Datum: centre of the deck's lower face, where it sits on the case; z up.
- It carries a servo's gears above and its motor and sensor below, and sets their centres.
- Motor at x = 9.75: face at z = 0, boss 5 x 1 mm, M1.6 holes at y = ±5.5. Its 4.17 mm pinion turns from z = 1.2 to 3.2.
- First wheel, 15.03 mm across, at x = 0.75, z = 1.6 to 2.6, meshes with that pinion.
- A fixed 2.01 x 10 mm pin stands over the motor from z = 4.6. The gear on it is a bell of 7.3 mm bore, open downward from z = 2.95, ceiling at 6.65.
- Brass bush 7 x 1.55 mm at x = 0.75, from z = 0; 150 N.
- Bearing 11 x 3 mm at x = -10, top at z = 1.3; 223 N.
- Sensor, 11 mm square and 4.5 mm high, under the bearing, face at z = -2.8, with a collar of 4.2 x 0.6 mm on it; one 1.7 mm screw at x = -2.7.
- Case recess below: 37.1 x 17.3 x 1 mm, then a room 16.2 mm wide from x = -18.4 to 0. Cover above, from z = 0.8, holding the upper ends of the axes: 39 x 19.3 mm outside, room 36.7 x 17.2 mm, with 3.9 mm bosses round the screws. Screws of 2 mm at (±17.5, ±7.75).
- 20,000 yearly.

Every gear centre depends on this piece, so I put all its seats in one moulding of PA6-GF30.

The hard spot is the pin that must stand where the motor's pinion turns. A hood solves it: 5.05 mm bore, which also centres the motor's boss, and 6.8 mm outside, so the bell clears it by at least 0.25 mm a side. One side is cut away to let the first wheel reach the pinion. The roof is 3 mm thick and the pin is moulded 2 mm into it, which saves a press fit in a small nylon post.

The bearing sits in a cup that hangs below the flange. The cup's underside locates the sensor, with a fence on each side and a screw boss next to it. The bush gets a 9 mm boss, thickened underneath beside the motor.

Eight keys stand 2.3 mm above the flange and are 0.05 mm oversize across the cover's room. They wedge in and keep the upper ends of the axes in line. Lips below enter the case with 0.1 mm a side.

The part in CadQuery (millimetres):

```python
"""Gear deck. Carries the gear train above, and the motor and the potentiometer below; only the edge of its flange shows.

z counts from the floor under the servo: the brief's datum, the deck's lower face, is at z = DECK_Z = 21.5 here.
"""

from math import radians, tan
import cadquery as cq

OUTPUT_X = -10
CENTRE_X = 0.75
MOTOR_X = 9.75  # the end pin stands over the motor
DECK_Z = 21.5
COVER_Z = 22.3
COVER_L, COVER_W, COVER_R = 39, 19.3, 1
SCREW_X, SCREW_Y = 17.5, 7.75
SCREW_CLEAR = 2.2
DRAFT, INNER_DRAFT = 1, 0.5
EDGE = 0.2  # broken edges
LEAD_IN = 0.3
PLAY = 0.05
SPIGOT_PLAY = 0.1  # a side, round the mouldings' spigots
NYLON_PRESS = 0.05  # interference of bearings, bushes and keys in the mouldings, across
NICK_X, NICK_W, NICK_DEPTH, NICK_TOP_Z = -15.6, 0.7, 0.3, 22.9  # across the seam of deck and top cover
ROOM_L = 36.7
ROOM_W = 17.2
SCREW_BOSS_D = 3.9
RIB = 1.1
REBATE_L = 37.1
REBATE_W = 17.3
TOP_REBATE = 1
LIP = 0.9
LIP_FROM_X, LIP_TO_X = -15.9, 2  # side lips
END_LIP_Y = (4.4, 5.9)
DECK_TOP_Z, SPIGOT_DRAFT = 22.8, 5
KEY_X, KEY_Y, SIDE_KEY_L, END_KEY_L, KEY_Z = 13.9, 4.4, 2.8, 2.4, 24.6
CUP_SEAT_D, POT_Z = 13.4, 18.7  # cup of the lower bearing, whose underside carries the potentiometer
DECK_BOSS_D, DECK_PAD = 9, 0.8
HOOD_D, HOOD_BORE, HOOD_WINDOW = 6.8, 5.05, 1.3
HOOD_ROOF_Z, HOOD_WALL_Z, HOOD_TOP_Z = 25.1, 27.5, 28.1
POT_FENCE_L, POT_FENCE_H = 7, 1.5
POT_BOSS_D, POT_PILOT, POT_PILOT_L = 3.5, 1.4, 6
GEAR_1_Z = 23.1
PIN_D = 2.01
BUSH_PROUD = 0.1
DECK_BUSH_D = 7
END_PIN_IN = 2
DECK_BUSH_L = GEAR_1_Z - PLAY - DECK_Z
# lower bearing: 618/5, the open and narrow 685, static rating 282 N
BEARING_BORE, BEARING_OUTSIDE, BEARING_WIDTH, BEARING_RING = 5, 11, 3, 0.9
LOWER_BEARING_Z = DECK_TOP_Z - BEARING_WIDTH
RING_RELIEF, RING_RELIEF_DEPTH = 0.3, 0.2  # round and behind each inner ring
MOTOR_D = 17
MOTOR_HOLE_PITCH = 11
MOTOR_SCREW_CLEAR = 1.8
POT_SIDE = 11
POT_H = 4.5
POT_COLLAR_D = 4.2
POT_SCREW_X = OUTPUT_X + POT_SIDE / 2 + POT_BOSS_D / 2 + PLAY
CORNERS = [(sx * SCREW_X, sy * SCREW_Y) for sx in (-1, 1) for sy in (-1, 1)]
MOTOR_HOLES = [(0, side * MOTOR_HOLE_PITCH / 2) for side in (-1, 1)]


def level(z, x=0):
    return cq.Workplane("XY", origin=(x, 0, z))


def below(z, x=0):
    """A face at height z that looks down."""
    return cq.Workplane(cq.Plane(origin=(x, 0, z), xDir=(1, 0, 0), normal=(0, 0, -1)))


def rims(part, z, d):
    """The round edges of diameter d at height z."""
    return part.edges("%CIRCLE").filter(lambda e: abs(e.radius() - d / 2) < 1e-3 and abs(e.Center().z - z) < 1e-3)


def seat(d, depth):
    """The room of a seat that rises from z = 0, with a 30 degree lead-in."""
    r = d / 2
    return (
        cq.Workplane("XZ")
        .polyline([(0, 0), (r + LEAD_IN * tan(radians(30)), 0), (r, LEAD_IN), (r, depth), (0, depth)])
        .close()
        .revolve(360, (0, 0), (0, 1))
    )


def bearing_seat():
    """The room that a bearing is pressed into, up to a shoulder that touches only its outer ring."""
    relief = level(0).circle(BEARING_BORE / 2 + BEARING_RING + RING_RELIEF).extrude(BEARING_WIDTH + RING_RELIEF_DEPTH)
    return seat(BEARING_OUTSIDE - NYLON_PRESS, BEARING_WIDTH).union(relief)


def hang(room, x, z):
    """Turns a room over, so that it sinks from height z."""
    return room.rotate((0, 0, 0), (1, 0, 0), 180).translate((x, 0, z))


def lips():
    """The lips that enter the case's recess, clear of the screws and the motor."""
    inner_y, outer_y = END_LIP_Y
    depth = TOP_REBATE - EDGE
    side_lips = (
        below(DECK_Z, (LIP_FROM_X + LIP_TO_X) / 2)
        .rarray(1, REBATE_W - 2 * SPIGOT_PLAY - LIP, 1, 2)
        .rect(LIP_TO_X - LIP_FROM_X, LIP)
        .extrude(depth, taper=SPIGOT_DRAFT)
    )
    end_lips = (
        below(DECK_Z)
        .rarray(REBATE_L - 2 * SPIGOT_PLAY - LIP, inner_y + outer_y, 2, 2)
        .rect(LIP, outer_y - inner_y)
        .extrude(depth, taper=SPIGOT_DRAFT)
    )
    return side_lips.union(end_lips)


def nick():
    """The small notch in the seam between deck and cover, near the sensor's end."""
    return (
        cq.Workplane("XY", origin=(NICK_X, -COVER_W / 2, DECK_Z))
        .box(NICK_W, 2 * NICK_DEPTH, NICK_TOP_Z - DECK_Z, centered=(True, True, False))
    )


boss_z = DECK_Z + DECK_BUSH_L - BUSH_PROUD
deck = (
    level(DECK_Z)
    .placeSketch(cq.Sketch().rect(COVER_L, COVER_W).vertices().fillet(COVER_R))
    .extrude(COVER_Z - DECK_Z, taper=DRAFT)
    .faces(">Z").edges().chamfer(EDGE)
    .cut(nick())
)
spigot_h = DECK_TOP_Z - COVER_Z
spigot = (
    level(COVER_Z)
    .rect(ROOM_L - 2 * SPIGOT_PLAY, ROOM_W - 2 * SPIGOT_PLAY)
    .extrude(spigot_h, taper=SPIGOT_DRAFT)
    .cut(level(COVER_Z).pushPoints(CORNERS).circle(SCREW_BOSS_D / 2 + EDGE).extrude(spigot_h, taper=-SPIGOT_DRAFT))
)
deck = deck.union(spigot)

# eight keys wedge into the top cover beside its corners, and hold both ends of each axis in line
side_keys = (
    level(COVER_Z)
    .rarray(2 * KEY_X, ROOM_W + NYLON_PRESS - RIB, 2, 2)
    .rect(SIDE_KEY_L, RIB)
    .extrude(KEY_Z - COVER_Z, taper=INNER_DRAFT)
)
end_keys = (
    level(COVER_Z)
    .rarray(ROOM_L + NYLON_PRESS - RIB, 2 * KEY_Y, 2, 2)
    .rect(RIB, END_KEY_L)
    .extrude(KEY_Z - COVER_Z, taper=INNER_DRAFT)
)
deck = deck.union(side_keys).union(end_keys).faces(">Z").edges().chamfer(LEAD_IN)
deck = deck.union(lips())

# boss of the centre bush, and the pad beside the motor that the bush stands on
deck = deck.union(level(DECK_TOP_Z, CENTRE_X).circle(DECK_BOSS_D / 2).extrude(boss_z - DECK_TOP_Z, taper=DRAFT))
pad = (
    below(DECK_Z, CENTRE_X)
    .circle(DECK_BOSS_D / 2 + RIB)
    .extrude(DECK_PAD, taper=SPIGOT_DRAFT)
    .cut(below(DECK_Z, MOTOR_X).circle(MOTOR_D / 2 + EDGE).extrude(DECK_PAD, taper=-SPIGOT_DRAFT))
)
deck = deck.union(pad)

# hood over the motor pinion, open toward the first wheel; the end pin is moulded into its roof
hood = cq.Solid.makeCone(HOOD_D / 2, HOOD_D / 2 - EDGE, HOOD_WALL_Z - DECK_TOP_Z, pnt=cq.Vector(MOTOR_X, 0, DECK_TOP_Z))
window_l = HOOD_D / 2 - HOOD_WINDOW
window = (
    level(DECK_TOP_Z, MOTOR_X - HOOD_WINDOW - window_l / 2)
    .rect(window_l, 2 * HOOD_D)
    .extrude(HOOD_TOP_Z - DECK_TOP_Z, taper=-INNER_DRAFT)
)
deck = (
    deck.union(hood)
    .cut(window)
    .cut(level(DECK_Z, MOTOR_X).circle(HOOD_BORE / 2).extrude(HOOD_ROOF_Z - DECK_Z))
    .union(level(HOOD_ROOF_Z, MOTOR_X).circle(HOOD_BORE / 2 - EDGE).extrude(HOOD_TOP_Z - HOOD_ROOF_Z, taper=DRAFT))
)

# cup of the lower bearing, with the fences and the screw boss of the potentiometer
cup = below(DECK_Z, OUTPUT_X).circle(CUP_SEAT_D / 2).extrude(DECK_Z - POT_Z, taper=DRAFT)
fences = (
    below(DECK_Z, OUTPUT_X)
    .rarray(1, POT_SIDE + 2 * PLAY + RIB + EDGE, 1, 2)
    .rect(POT_FENCE_L, RIB + EDGE)
    .extrude(DECK_Z - POT_Z + POT_FENCE_H, taper=INNER_DRAFT)
)
pot_boss = (
    below(DECK_Z, POT_SCREW_X)
    .circle(POT_BOSS_D / 2)
    .extrude(DECK_Z - POT_Z + POT_H - 2 * PLAY, taper=INNER_DRAFT)
)
deck = deck.union(cup).union(fences).union(pot_boss)

# seats and holes
deck = (
    deck.cut(hang(bearing_seat(), OUTPUT_X, DECK_TOP_Z))
    .cut(hang(seat(DECK_BUSH_D - NYLON_PRESS, boss_z - DECK_Z), CENTRE_X, boss_z))
    .cut(below(HOOD_TOP_Z, MOTOR_X).circle(PIN_D / 2).extrude(END_PIN_IN))
    .cut(seat(POT_COLLAR_D + 2 * PLAY, LOWER_BEARING_Z - POT_Z).translate((OUTPUT_X, 0, POT_Z)))
    .cut(level(POT_Z - POT_H, POT_SCREW_X).circle(POT_PILOT / 2).extrude(POT_PILOT_L, taper=INNER_DRAFT))
    .cut(
        level(DECK_TOP_Z, MOTOR_X)
        .pushPoints(MOTOR_HOLES)
        .circle(MOTOR_SCREW_CLEAR / 2)
        .extrude(DECK_TOP_Z - DECK_Z, both=True)
    )
    .cut(level(COVER_Z).pushPoints(CORNERS).circle(SCREW_CLEAR / 2).extrude(COVER_Z - DECK_Z, both=True))
)
deck = rims(deck, DECK_Z, HOOD_BORE).chamfer(LEAD_IN)

result = deck
```
